Behind the forks of a 1500 kg truck a steel bar keeps the load off the body. Two posts hold that bar up; design the post.

- Datum: x from the body's front panel, negative toward the load; heights from the top edge of the heel plate.
- The heel plate, at x -30 to -15, ends at height 0.
- The bar is 8 mm thick. Its underside is at height 132, at x -45 to -26.
- A lifting arm, 20 mm thick and centred 264 from the truck's middle, offers a weldable face at x -26, from height 0 to 61.
- Cargo that has slipped back may lean on the bar in braking with 1.8 kN, shared by both posts.
- Carriage and panel slide past each other: keep at least 25 mm from the panel.
- A load in its proper place stops at x -125.
- Needed: 400 a year.

A short, stout bar is all this takes, and cutting it from plate needs no further work. It is S355, 15 mm thick, 50 wide and 132 high, welded to the heel plate, the arm and the bar.

Its rear face is at x -26. That keeps 26 mm to the panel, one more than asked, and lies flat against the arm's face. The front face, at -41, stays behind the bar's, so slipped cargo meets the bar first.

The arm holds the post up to height 61, which leaves 71 mm free below the bar. Half the braking load acts at the middle of the bar's thickness, 4 mm higher, and gives 900 N × 75 / (50 × 15² / 6) = 36 MPa, which is low for a welded joint.

The width of 50 leaves 19 mm on the inner and 11 mm on the outer side of the 20 mm arm for its fillets.

The part in build123d (millimetres):

```python
"""One of the two posts, which are alike.

x is as in the brief and y is 0 on the truck's middle. z is 335 at the heel plate's top edge, the brief's height 0.
"""

from build123d import *

HEEL_TOP = 335
FINGER = 26  # the post's gap to the panel; ISO 13854 asks 25 for fingers
HOOP_TOP = 475
HOOP_T = 8
UPRIGHT_Y, UPRIGHT_T = (235, 285), 15


def sketch_plane(across, at):
    """The plane of a feature that starts at "at", and the way in which that number grows."""
    if isinstance(across, Plane):
        return across.offset(at), across.z_dir
    return {"x": (Plane.YZ.offset(at), (1, 0, 0)), "y": (Plane.XZ.offset(-at), (0, 1, 0)), "z": (Plane.XY.offset(at), (0, 0, 1))}[across]


def rect(u0, u1, v0, v1, r=0):
    return [(u0, v0, r), (u1, v0, r), (u1, v1, r), (u0, v1, r)]


def outline(plane, points):
    with BuildSketch(plane) as sketch:
        Polygon(*[p[:2] for p in points], align=None)
        for u, v, r in (p for p in points if len(p) > 2 and p[2]):
            fillet(sketch.vertices().sort_by_distance((u, v, 0))[0], r)
    return sketch.sketch


def pad(across, start, end, points, mode=Mode.ADD):
    plane, way = sketch_plane(across, start)
    extrude(outline(plane, points), amount=end - start, dir=way, mode=mode)


with BuildPart() as upright:
    pad("x", -FINGER - UPRIGHT_T, -FINGER, rect(*UPRIGHT_Y, HEEL_TOP, HOOP_TOP - HOOP_T))

result = upright.part
```
